The front half of a drone's tilting camera housing joins its rear half in a plane through the tilt axis. From that axis at mid-width, x runs along it, y up and z along the line of sight. Two fixed 8.8 mm trunnions reach in to x = ±9.7 from cheeks 23.2 mm apart, and a 1.4 mm lug above the positive one stops the camera when level. A 6 mm gear motor lies on the axis from x = -6.6 to 12.2; its nose runs in the positive trunnion's 6.4 mm bore, and its shaft is keyed in the cheek beyond, so that the motor's body turns with the camera. The camera module has an 8 x 8 x 2.5 mm base and a lens barrel 5.2 mm across and 2.7 mm long, and looks out at x = -5. A 1 mm faceplate with a small moulding stub on its back at x = 3 covers the front. The deck is 8.5 mm above the axis and the floor 13 mm below, and the camera must clear both from level to straight down. Plan for 200,000 a year.

Floor clearance sets the depth. With the face 8.6 mm ahead of the axis and the housing 16.4 mm high at the seam, the furthest corner swings at 11.6 mm and misses the floor by 1.4 mm. The width of 22.6 mm leaves 0.3 mm at each cheek.

To fit that depth, the module sits directly ahead of the motor, 0.2 mm from it, glued to two ledges at z = 5.7. Two ribs with half-round seats locate the motor. The seats are 0.05 mm loose and would let it spin, so it is glued into them. Half of each 9 mm trunnion hole lies in the seam, so the housing closes round the trunnions, and a notch beside one of them meets the lug.

It is an ABS injection moulding with 1.1 mm side walls that lean 3 degrees. The faceplate drops 0.2 mm below the rim, which guards it from scratches, and a 1.8 mm hole behind it gives the stub room. Two bosses at x = 3.6 take the screws from the rear half.

CAD program (build123d, mm):

```python
"""Camera front."""

import math
from build123d import *

THIN = 1.1                                  # arms, covers, pods, camera and head
DRAFT = 1
FINE_DRAFT = 0.6                            # posts, ribs and pilot holes
GATE_RELIEF_D = 1.8
SMALL_PILOT = 1.1
SMALL_BOSS = 3.2
CAMERA_W, CAMERA_H, CAMERA_R, CAMERA_FACE, CAMERA_DRAFT = 22.6, 16.4, 4.4, 8.6, 3
FACEPLATE_T, FACE_RIM = 1, 1.1
LENS_X, LENS_D = -5, 5.2
FACEPLATE_GATE = (3, 0)                     # on its back
CAMERA_SCREW = (3.6, 5.5)
MODULE_W, MODULE_Z = 8, (3.2, 5.7)          # camera module's base
TILT_MOTOR_D = 6
TILT_MOTOR_X = (-6.6, 12.2)
CRADLES_X = (-0.2, 7.6)
TRUNNION_D = 8.8
TRUNNION_END = 9.7
LUG_R = 5.6
LUG_W = 1.4


def slope(degrees):
    return math.tan(math.radians(degrees))


def rectangle(x0, x1, y0, y1, radius=0):
    with BuildSketch() as sketch:
        with Locations(((x0 + x1) / 2, (y0 + y1) / 2)):
            RectangleRounded(abs(x1 - x0), abs(y1 - y0), radius) if radius else Rectangle(abs(x1 - x0), abs(y1 - y0))
    return sketch.face()


def centred(width, height, radius=0):
    return rectangle(-width / 2, width / 2, -height / 2, height / 2, radius)


def inset(profile, by):
    return Face(profile.outer_wire().offset_2d(-by, kind=Kind.INTERSECTION)) if by else profile


def wall(profile, z0, z1, draft=DRAFT, mode=Mode.ADD, at=(Location(),)):
    """Extrudes a profile from z0 to z1 at each of the places, drawn in by the draft on the way."""
    ends = [Pos(0, 0, z0) * profile.outer_wire(), Pos(0, 0, z1) * inset(profile, abs(z1 - z0) * slope(draft)).outer_wire()]
    solid = Solid.make_loft(ends, ruled=True)
    add([place * solid for place in at], mode=mode)


def post(places, d, z0, z1, draft=DRAFT, mode=Mode.ADD, on=Plane.XY):
    """Round posts, d across at z0 and drawn in by the draft toward z1."""
    far = d / 2 - abs(z1 - z0) * slope(draft)
    planes = [Plane(on.from_local_coords((x, y, z0)), on.x_dir, on.z_dir * math.copysign(1, z1 - z0)) for x, y in places]
    add([Solid.make_cone(d / 2, far, abs(z1 - z0), p) if draft else Solid.make_cylinder(d / 2, abs(z1 - z0), p) for p in planes], mode=mode)


def hole(places, d, z0, z1, draft=0, on=Plane.XY):
    post(places, d, z0, z1, draft, Mode.SUBTRACT, on)


def across(profile, x0, x1, mode=Mode.ADD):
    """Extrudes a side view (y, z) from x0 to x1."""
    extrude(Plane.YZ.offset(x0) * profile, amount=x1 - x0, dir=(1, 0, 0), mode=mode)


ORIGIN = [(0, 0)]
CAMERA_SCREWS = [(CAMERA_SCREW[0], side * CAMERA_SCREW[1]) for side in (1, -1)]


def camera_plan(depth=0):
    return inset(centred(CAMERA_W, CAMERA_H, CAMERA_R), depth)


def trunnion_seats():
    """The camera's two bearing holes. The bracket's lug swings in the notch beside the left one and ends the tilt"""
    with BuildPart() as seats:
        for side in (1, -1):
            post(ORIGIN, TRUNNION_D + 0.2, side * (TRUNNION_END - 0.2), side * (CAMERA_W / 2 + 1), 0, on=Plane.YZ)
        with BuildSketch(mode=Mode.PRIVATE) as notch:
            add(rectangle(-LUG_W / 2, 2 * LUG_R, -2 * LUG_R, LUG_W / 2))
            Circle(LUG_R + 0.3, mode=Mode.INTERSECT)
        across(notch.face(), TRUNNION_END - 0.2, CAMERA_W / 2 + 1)
    return seats.solids()


def cradles(z):
    """Two ribs from the seam to z"""
    wall(centred(THIN, TILT_MOTOR_D + 2.4), 0, z, -FINE_DRAFT, at=[Pos(x, 0) for x in CRADLES_X])


def camera_bores():
    """Seats for the tilt motor and the trunnions, half in each half"""
    hole(ORIGIN, TILT_MOTOR_D + 0.05, *TILT_MOTOR_X, on=Plane.YZ)
    add(trunnion_seats(), mode=Mode.SUBTRACT)


seat = CAMERA_FACE - FACEPLATE_T - 0.2
with BuildPart() as front:
    wall(camera_plan(), 0, CAMERA_FACE, CAMERA_DRAFT)
    wall(camera_plan(THIN), 0, seat - 1, CAMERA_DRAFT, Mode.SUBTRACT)
    wall(camera_plan(CAMERA_FACE * slope(CAMERA_DRAFT) + FACE_RIM), CAMERA_FACE, seat, DRAFT, Mode.SUBTRACT)
    hole([(LENS_X, 0)], LENS_D + 0.15, seat - 1, seat)
    hole([FACEPLATE_GATE], GATE_RELIEF_D, seat - 1, seat)       # behind the faceplate's gate
    post(CAMERA_SCREWS, SMALL_BOSS + 0.4, 0, seat - 0.7, -FINE_DRAFT)
    hole(CAMERA_SCREWS, SMALL_PILOT, 0, 5, FINE_DRAFT)
    for side in (1, -1):                # ledges that the camera module is glued to
        wall(Pos(LENS_X, side * (MODULE_W / 2 - 0.2)) * centred(4, 1.2), MODULE_Z[1], seat - 0.7, -DRAFT)
    cradles(seat - 0.7)
    camera_bores()

result = front.part
```
